A humanoid waiter robot holds two trays between its fixed forearms. This part spans the forearms. Datum: robot centre on the floor, x left, y rearward, z up.
- Forearms: M6 screws through spacers of 14 diameter, whose ends lie at ±130/-205/771 and ±113/-303/771. The screws' axes run inward, turned 10° in plan and dipping 10°.
- On top, face at z 794: a load cell with M6 at ±7.5/-202, and adjustable M6 stops at ±84/-322 and ±104/-205.
- Underneath, steel rods of 10 diameter for the lower tray join at x 0 and ±122, y -130 to -146, and bend down from there. A brace joins at x 0, y -287 to -303.
- Three M18 sensors look forward at x 0 and ±50, z 770.
- Loads: 49 N on each tray, plus 150 N at 84/-322 or on the lower tray, 517 ahead of the datum.
- Guests can touch its edges.
- 150 a year.

Steel rods have to be joined to it and the load is rough, so I take 3 mm mild steel, laser cut and folded, with the rods welded on. At this number it needs no tooling.

The flat top narrows from 269 behind to about 195 in front, because it follows the forearms' 10° turn. Its sides are 33 deep and folded down by 80° instead of 90°. So they lie square to the dipping screws and flat on the spacers, and they stiffen the plate along its length. The front folds down 42 and takes the three sensors in 18.5 holes.

On top, 6.6 holes take the cell's screws and the stops. Two 64 mm holes save weight where nothing bears. The top is still 131 wide to each side at y -146, so the outer rods at ±122 lie fully under it.

The piece is tumbled before welding, so that no cut edge is sharp to a guest's hand. But tumbling leaves a square corner pointed. So the six lower corners of the three flanges are cut to a radius of 5. The flat top has two more corners in front, at ±95/-341 between the flanges. They have a radius of 3, as their short side is only 4 long.

The part in CadQuery (millimetres):

```python
"""Carrier, drawn upside down: its top face lies on z = 0, the flanges stand up and x points right; y is the robot's."""

import math
import cadquery as cq

CLEAR = {3: 3.4, 4: 4.5, 5: 5.5, 6: 6.6, 8: 9}  # clearance holes
SIDES = (1, -1)  # left, right
SENSOR_HOLE_D = 18.5
ARM_X, ARM_Y, ELBOW_Z, ARM_IN = 212, 38, 778, 10
HAND_BAR_T = 10
HAND_SCREWS = (253, 353)
HAND_ROLL = 10  # the hand screws dip inward, so that a driver passes under the other arm
HAND_SPACER_L = 34
CARRIER_T, CARRIER_Z, CARRIER_REAR, CARRIER_FRONT, CARRIER_SIDE, CARRIER_NOSE = 3, 794, -128, -345, 34, 42
CARRIER_SENSOR_X, CARRIER_SENSOR_Z = 50, 770  # the ultrasonic sensor between the two sees table tops and all up to the shoulders
CELL_Y = -255
CELL_PITCH = 106
CELL_HOLES_X = 7.5
STOPS = [(side * x, y) for x, y in ((84, -322), (104, -205)) for side in SIDES]
FLANGE_CORNER_R, TOP_CORNER_R = 5, 3  # guests can touch these corners, and tumbling alone leaves them pointed


def sin(angle):
    return math.sin(math.radians(angle))


def cos(angle):
    return math.cos(math.radians(angle))


def tan(angle):
    return math.tan(math.radians(angle))


def at(point, way=(0, 0, 1), across=None):
    """The place whose z points along way."""
    return cq.Location(cq.Plane(origin=point, xDir=across, normal=way))


def on_arm(side):
    """At the elbow: x runs along the forearm, z up."""
    return cq.Location((side * ARM_X, ARM_Y, ELBOW_Z), (0, 0, -90 - side * ARM_IN))


def on_forearm(side):
    """As at the elbow, rolled inward about the forearm."""
    return on_arm(side) * cq.Location((0, 0, 0), (side * HAND_ROLL, 0, 0))


def on_hand(side, along, inward):
    """Beside the hand bar: z points under the other hand."""
    return on_forearm(side) * at((along, -side * inward, 0), (0, -side, 0), (1, 0, 0))


def flange(start, end, thickness, height, angle=90):
    """A flange folded up on the edge start to end of a sheet that lies to its left on z = 0; its free corners are round."""
    along = cq.Vector(*end, 0) - cq.Vector(*start, 0)
    wall = height - 2 * thickness

    def bend(radius, turn, rise=0):
        """A point of the profile: turned about the bend's centre, then up the wall."""
        return (radius * sin(turn) + rise * cos(turn), 2 * thickness - radius * cos(turn) + rise * sin(turn))

    return (
        cq.Workplane(cq.Plane(origin=(*start, 0), xDir=(along.y, -along.x, 0), normal=(-along.x, -along.y, 0)))
        .moveTo(0, 0)
        .threePointArc(bend(2 * thickness, angle / 2), bend(2 * thickness, angle))
        .lineTo(*bend(2 * thickness, angle, wall))
        .lineTo(*bend(thickness, angle, wall))
        .lineTo(*bend(thickness, angle))
        .threePointArc(bend(thickness, angle / 2), (0, thickness))
        .close()
        .extrude(-along.Length)
        .faces(">Z").edges().sort(lambda edge: edge.Length())[:2]
        .fillet(FLANGE_CORNER_R)
    )


def bores(places, diameter, depth=16):
    """Cutters for holes, each half its depth either side of its place."""
    return cq.Workplane("XY").pushPoints(places).cylinder(depth, diameter / 2)


def mirrored(half):
    """A whole outline from its left half."""
    return [*half, *((-x, y) for x, y in reversed(half))]


CARRIER_OFFSET = HAND_BAR_T / 2 + HAND_SPACER_L  # from the forearm's axis to the carrier's side
CARRIER = cq.Location((0, 0, CARRIER_Z), (0, 180, 0))  # its flanges hang down
NOSE_SENSORS = (CARRIER_SENSOR_X, -CARRIER_SENSOR_X, 0)


def carrier_edge(y):
    """Half the width of the carrier's flat top."""
    inward = (CARRIER_OFFSET + 2 * CARRIER_T) / cos(HAND_ROLL) + (CARRIER_Z - 2 * CARRIER_T - ELBOW_Z) * tan(HAND_ROLL)
    return ARM_X - inward / cos(ARM_IN) - (ARM_Y - y) * tan(ARM_IN)


t = CARRIER_T
rear, side_end, front = CARRIER_REAR, CARRIER_FRONT + 8, CARRIER_FRONT
nose = carrier_edge(front) - 10
outline = mirrored([(nose, front), (nose, front + 4), (carrier_edge(side_end) - 3, front + 4), (carrier_edge(side_end) - 3, side_end), (carrier_edge(side_end), side_end),
                    (carrier_edge(rear), rear)])
part = (
    cq.Workplane("XY")
    .polyline(outline).close()
    .pushPoints([(side * CELL_HOLES_X, CELL_Y + CELL_PITCH / 2) for side in SIDES] + STOPS).circle(CLEAR[6] / 2)
    .pushPoints([(side * 58, -276) for side in SIDES]).circle(64 / 2)
    .extrude(t)
    .edges("|Z")
    .filter(lambda edge: abs(edge.Center().y - (front + 4)) < 0.1 and abs(edge.Center().x) > nose + 1)  # the outer two stand between the flanges
    .fillet(TOP_CORNER_R)
    .union(flange((carrier_edge(side_end), side_end), (carrier_edge(rear), rear), t, CARRIER_SIDE, 90 - HAND_ROLL))
    .union(flange((-carrier_edge(rear), rear), (-carrier_edge(side_end), side_end), t, CARRIER_SIDE, 90 - HAND_ROLL))
    .union(flange((-nose, front), (nose, front), t, CARRIER_NOSE))
    .cut(bores([CARRIER.inverse * on_hand(side, along, CARRIER_OFFSET) for side in SIDES for along in HAND_SCREWS], CLEAR[6], 3 * t))
    .cut(bores([at((x, front - t, CARRIER_Z - CARRIER_SENSOR_Z), (0, 1, 0)) for x in NOSE_SENSORS], SENSOR_HOLE_D, 3 * t))
)

result = part
```
